A plastic slider carries a recliner's linkage along this guide, and its nut runs inside on the lead screw. Datum: the screw's axis; z up, x sideways.

The slider embraces the guide from above. Its rubbing strips stand 33.3 mm apart at the sides (z 11), at z 22.65 over the top (x ±10) and at z 2.85 underneath (x ±14). The nut is 21.4 mm across, and webs between z -1.8 and 2.75 join it to the slider on both sides. Above the nut the slider has a cam that presses the switches, from x -11.3 to -5.45 and z 14.1 to 17.1. They must all pass along the whole length.

Under the top, inside, lies a switch strip 29 mm wide and 1.5 thick, with its underside at z 18.8. Switches hang from its middle and two 1.8 mm wires run beside the nut. The end fittings' stops are 476.5 mm apart, and each fitting has two 4 mm holes at x ±13, z 6.5.

The guide takes the nut's torque, about 7 N m in a stall, and side loads from the linkage. In that stall its end screws also pull with 5.6 kN. It slides greased, indoors. 60,000 a year.

One constant section can guide the slider, hold the switch strip and take the end screws, so I extrude it in 6063-T6 and saw it to 476.5 mm. Holes or brackets along the length would each cost an operation.

The section is an upturned channel, 33 mm wide, from z 3 to 22.5. That gives the slider's strips 0.15 mm of play. Walls are 1.8 mm and the top 2 mm. Its lower edges stand 23 mm apart, which leaves room for the nut.

The lower edges thicken into feet, which the slider grips from underneath. Each foot carries a 2.9 mm screw port for 3.5 mm tapping screws, whose hold in a stall is to be tested. The ports are slit toward the inside, so the die needs no closed hollow, and they stay 1 mm clear of the nut. Two ledges hold the switch strip under the top with 0.2 mm of play below it and above. Three shallow grooves run along the top. Anodising to 12 µm gives the plastic a hard surface to rub on.

The model, in CadQuery:

```python
"""Track."""

import cadquery as cq

TRACK_Y = (68.5, 545)  # both ends sit in sockets
TRACK_L = TRACK_Y[1] - TRACK_Y[0]
TRACK_W, TRACK_TOP_Z, TRACK_EDGE_Z, TRACK_R = 33, 22.5, 3, 4
GROOVES, GROOVE_PITCH, GROOVE_W, GROOVE_DEPTH = 3, 6, 1.6, 0.7
TRACK_WALL, TRACK_ROOF = 1.8, 2
PORT_X, PORT_Z, PORT_D, PORT_WALL, PORT_SLIT = 13, 6.5, 2.9, 1.4, 1.5
LEDGE_X, LEDGE_Z = 11.8, (17.2, 18.6)
SIDES = (-1, 1)


def span(x0, x1, z0, z1, radius=0):
    """A bar between its edges, as long as the track."""
    bar = (
        cq.Workplane("XZ")
        .moveTo((x0 + x1) / 2, (z0 + z1) / 2)
        .rect(abs(x1 - x0), abs(z1 - z0))
        .extrude(-TRACK_L)
    )
    return bar.edges("|Y").fillet(radius) if radius else bar


half, inner, ceiling = TRACK_W / 2, TRACK_W / 2 - TRACK_WALL, TRACK_TOP_Z - TRACK_ROOF
port_r = PORT_D / 2 + PORT_WALL

track = span(-half, half, TRACK_EDGE_Z, TRACK_TOP_Z).edges("|Y").edges(">Z").fillet(TRACK_R)
track = track.cut(span(-inner, inner, -ceiling, ceiling, 1.5))

for i in range(GROOVES):
    x = (i - (GROOVES - 1) / 2) * GROOVE_PITCH
    track = track.cut(
        span(x - GROOVE_W / 2, x + GROOVE_W / 2, TRACK_TOP_Z - GROOVE_DEPTH, TRACK_TOP_Z + GROOVE_DEPTH, 0.4)
    )

for side in SIDES:  # ledges for the switch carrier, and screw ports on the sliding feet
    port = cq.Workplane("XZ").center(side * PORT_X, PORT_Z)
    slit = (
        cq.Workplane("XZ")
        .transformed(offset=(side * PORT_X, PORT_Z, 0), rotate=(0, 0, 90 + side * 55))
        .moveTo(port_r / 2 + 0.3, 0)
        .rect(port_r + 0.6, PORT_SLIT)
        .extrude(-TRACK_L)
    )
    track = (
        track.union(span(side * LEDGE_X, side * (half - 1), *LEDGE_Z, 0.5))
        .union(span(side * (PORT_X - PORT_D / 2), side * half, TRACK_EDGE_Z, PORT_Z))
        .union(port.circle(port_r).extrude(-TRACK_L))
        .cut(port.circle(PORT_D / 2).extrude(-TRACK_L, combine=False))
        .cut(slit)
    )

result = track.edges("|Y").edges("<Z").fillet(0.5)
```
